- Carries a rubber tyre on a drone's landing skid, next to the fitting that joins skid and leg.
- Skid: a carbon tube, 12 mm outside. The hub is slid on and bonded, with one end against the fitting.
- Tyre: a rubber ring, 25 mm inside, 28 outside and 12 long, bonded on.
- In the worst landing, all 152 N of a skid's load comes down on one tyre.
- Wet grass, stones and sun. It is seen, and should be red.
- 160 a year; every gram on the leg has to be lifted in flight.

Spread over the bonded length, 152 N presses the skid with about 1.6 MPa, so nearly any material would do and weight decides. I sinter the hub in PA12 and paint it red.

It is 25 mm across, to fill the tyre, and 13 long. That leaves half a millimetre beyond the tyre at each end, chamfered, so that the rubber is backed to its very ends and none overhangs. Those ends still stand 1.5 mm proud of the hub, and only the glue keeps a stone from lifting them.

The bore is 12.3 mm, which leaves 0.15 mm for glue. Only a 4 mm land at each end touches the skid. Between the lands the hub is hollowed out to 20 mm, which saves about a gram. The hollow is open to the bore, so loose powder comes out after printing.

The model, in build123d:

```python
"""Middle hub."""

from build123d import *

BOND = 0.15  # glue line
SKID_D = 12
BUFFER_D = 28
BUFFER_WALL = 1.5
MID_BUFFER_L = 13
HUB_ROOM, HUB_LAND = 20, 4  # a hub is hollow between the lands that are bonded to the skid
CUT = Mode.SUBTRACT
length = MID_BUFFER_L

with BuildPart() as hub:
    Cylinder(BUFFER_D / 2 - BUFFER_WALL, length)
    chamfer(hub.edges().filter_by(GeomType.CIRCLE), 0.5)
    Hole(SKID_D / 2 + BOND)
    Cylinder(HUB_ROOM / 2, length - 2 * HUB_LAND, mode=CUT)

result = hub.part
```
